This part joins a servo motor, a ball screw's bearings and the end of a steel channel, 1,500 a year, under 694 N of thrust either way. From the channel's end face and foot, the screw axis is at z = 32 mm; two 28 mm bearings fill 4 to 20 mm out, under a 45 mm cover with four M3 screws on a 36 mm circle; a lock nut reaches 32 mm and the screw 50 mm; the channel has M5 threads at x = ±37.5, z = 6 and 20.5, and 4 mm dowels, 5 mm proud, at x = ±27, z = 7. The motor has a 60 mm flange, 50 mm spigot, 30 mm shaft and M5 screws on a 70 mm circle; a 5.5 mm bumper stem enters at x = -25.5, z = 40.5, a dust cover needs two M3 threads 75 mm apart on top, and nut and coupling are tightened in place.

Shaft and screw need 30 + 50 mm, so I put the motor face 87 mm out, which leaves 7 mm between their ends. I mill the bracket from 6061-T6 billet, since a casting would still need every seat machined. The 28 mm seat ends at a lip 2.5 mm thick; 694 N of thrust and some 4.7 kN from the cover's screws shear it at 5,400 / (π × 28 × 2.5) = 25 MPa. The cover's recess is 4.6 mm deep, so a 4 mm cover lands on the bearings first.

Windows 51.5 mm long in both sides and the top let a spanner reach the nut and a key the coupling. Below the top window the sides are cut back to 56 mm, which frees the M5 heads behind the 14 mm end wall. Holes of 5 mm through the flange line up with those screws and lie outside the 60 mm motor, so the key passes with the motor fitted. The bracket is anodised with the fits masked, and the motor face and recess are cut last.

CAD program (build123d, mm):

```python
"""Motor bracket."""

import math
from build123d import *

AXIS = 32  # screw above the rail's foot
PITCH = {2.5: 0.45, 3: 0.5, 4: 0.7, 5: 0.8, 6: 1}  # ISO coarse threads
CLEAR = {2.5: 2.9, 3: 3.4, 4: 4.5, 5: 5.5, 6: 6.6}
BREAK, LEAD_IN = 0.3, 0.5  # chamfers of edges and tapped holes, and of bearing seats
DOWN = (0, 0, -1)
FORE = (0, -1, 0)
AFT = (0, 1, 0)


def four_holes(circle, angle, y):
    """Places on a circle about the screw, at that angle above and below the horizontal."""
    x, z = circle / 2 * math.cos(math.radians(angle)), circle / 2 * math.sin(math.radians(angle))
    return [(i * x, y, AXIS + j * z) for i in (-1, 1) for j in (-1, 1)]


TIES = [(s * 37.5, z) for s in (-1, 1) for z in (6, 20.5)]  # M5 screws of the motor bracket
DOWELS = [(s * 27, 7) for s in (-1, 1)]  # pins in the channel's end; they line the bearings up with the channel
DOWEL_SLIP = 4.02
DOWEL_ROOM = 6
HOUSING_W, HOUSING_LOW, HOUSING_H, REBATE, REBATE_Z, HOOD_PITCH, HOOD_DEPTH = 83, 1.5, 60, 1, 47, 75, 6
BRACKET_L, BRACKET_H, FLANGE_T, BACK_T, HUB_T, FRAME_Z = 87, 64, 13, 14, 22.5, 51.5
WINDOW_W, TROUGH_W, TROUGH_Z, SIDE_R = 58, 56, 17, 4.5
WINDOW_R = 2.2  # the cutter rounds the window's sharp corners
PILOT_D, PILOT_DEPTH, THROAT_D, KEY_D = 50, 3.5, 46, 5  # takes the spigot of a 60 mm frame servo
SERVO_HOLES = four_holes(70, 45, -BRACKET_L)  # M5, servo 60
SMALL_HOLES = four_holes(60, 30, -BRACKET_L)  # M4, for adapter plates
SERVO_DEPTH, SMALL_DEPTH = 11, 8
FIXED_D, FIXED_W, LIP_D = 28, 8, 24  # two bearings 7001
COVER_D = 45
COVER_T = 4
COVER_CIRCLE = 36
COVER_TAP = 9.5
COVER_RECESS = COVER_T + 0.6  # the cover lands on the outer rings, even the narrowest pair
COVER_HOLES = four_holes(COVER_CIRCLE, 45, -COVER_RECESS)
STEM_L = 5
STEM_HOLE = 5
NEAR_BUMPER = (-25.5, 40.5)
ON_FLOOR = (Align.CENTER, Align.CENTER, Align.MIN)


def mirrored(half):
    return half + [(-x, z) for x, z in reversed(half)]


def at_y(places, y):
    return [(x, y, z) for x, z in places]


def holes(places, along, d, depth):
    with Locations(*[Plane(p, z_dir=along) for p in places]):
        Cylinder(d / 2, depth, align=ON_FLOOR, mode=Mode.SUBTRACT)


def tapers(places, along, d, end, depth):
    with Locations(*[Plane(p, z_dir=along) for p in places]):
        Cone(d / 2, end / 2, depth, align=ON_FLOOR, mode=Mode.SUBTRACT)


def chamfered(places, along, d, depth, size=BREAK):
    holes(places, along, d, depth)
    tapers(places, along, d + 2 * size, d, size)


def tapped(places, along, m, depth):
    chamfered(places, along, m, depth)
    holes(places, along, m - PITCH[m], depth + 3 * PITCH[m])


HOUSING = mirrored([(HOUSING_W / 2, HOUSING_LOW), (HOUSING_W / 2, REBATE_Z), (HOUSING_W / 2 - REBATE, REBATE_Z), (HOUSING_W / 2 - REBATE, HOUSING_H)])


def hood_holes(y):
    """M3 holes on a housing's top, for the optional dust cover."""
    return [(s * HOOD_PITCH / 2, y, HOUSING_H) for s in (-1, 1)]


inner = FLANGE_T - BRACKET_L
with BuildPart() as bracket:
    with BuildSketch(Plane.XZ):
        Polygon(*HOUSING, align=None)
    extrude(amount=BACK_T)
    with Locations((0, -BRACKET_L, HOUSING_LOW)):
        Box(HOUSING_W, BRACKET_L - BACK_T, BRACKET_H - HOUSING_LOW, align=(Align.CENTER, Align.MIN, Align.MIN))
    for s in (-1, 1):  # the sides are cut back, open below, to reach the screws
        with BuildSketch(Plane.YZ.offset(s * TROUGH_W / 2)) as side, Locations((inner, FRAME_Z)):
            Rectangle(-inner - BACK_T, FRAME_Z, align=(Align.MIN, Align.MAX))
            for corner, radius in zip(side.vertices().group_by(Axis.Y)[-1].sort_by(Axis.X), (SIDE_R, WINDOW_R)):
                fillet(side.vertices().sort_by_distance(corner)[0], radius)
        extrude(amount=s * HOUSING_W / 2, mode=Mode.SUBTRACT)
    with BuildSketch(Plane.YZ), Locations((inner, FRAME_Z)):  # side windows
        RectangleRounded(-inner - HUB_T, FRAME_Z - TROUGH_Z, SIDE_R, align=(Align.MIN, Align.MAX))
    extrude(amount=HOUSING_W / 2, both=True, mode=Mode.SUBTRACT)
    with BuildSketch(Plane.XY.offset(BRACKET_H)), Locations((0, inner)):  # top window
        RectangleRounded(WINDOW_W, -inner - HUB_T, WINDOW_R, align=(Align.CENTER, Align.MIN))
    extrude(amount=FRAME_Z - SIDE_R - BRACKET_H, mode=Mode.SUBTRACT)
    chamfer(bracket.faces().sort_by(Axis.Z)[-1].edges(), BREAK)
    face = [(0, -BRACKET_L, AXIS)]
    chamfered(face, AFT, PILOT_D, PILOT_DEPTH, LEAD_IN)
    holes(face, AFT, THROAT_D, BRACKET_L - HUB_T)
    tapped(SERVO_HOLES, AFT, 5, SERVO_DEPTH)
    tapped(SMALL_HOLES, AFT, 4, SMALL_DEPTH)
    holes(at_y(TIES, -BRACKET_L), AFT, KEY_D, FLANGE_T)
    holes(at_y(TIES, 0), FORE, CLEAR[5], BACK_T)
    chamfered(at_y(DOWELS, 0), FORE, DOWEL_SLIP, DOWEL_ROOM)
    for d, depth in ((COVER_D + 0.5, COVER_RECESS), (LIP_D, HUB_T)):
        holes([(0, 0, AXIS)], FORE, d, depth)
    chamfered([(0, -COVER_RECESS, AXIS)], FORE, FIXED_D, COVER_T + 2 * FIXED_W - COVER_RECESS, LEAD_IN)
    tapped(COVER_HOLES, FORE, 3, COVER_TAP)
    tapped(hood_holes(-BACK_T / 2), DOWN, 3, HOOD_DEPTH)
    holes(at_y([NEAR_BUMPER], 0), FORE, STEM_HOLE, STEM_L + 1)

result = bracket.part
```
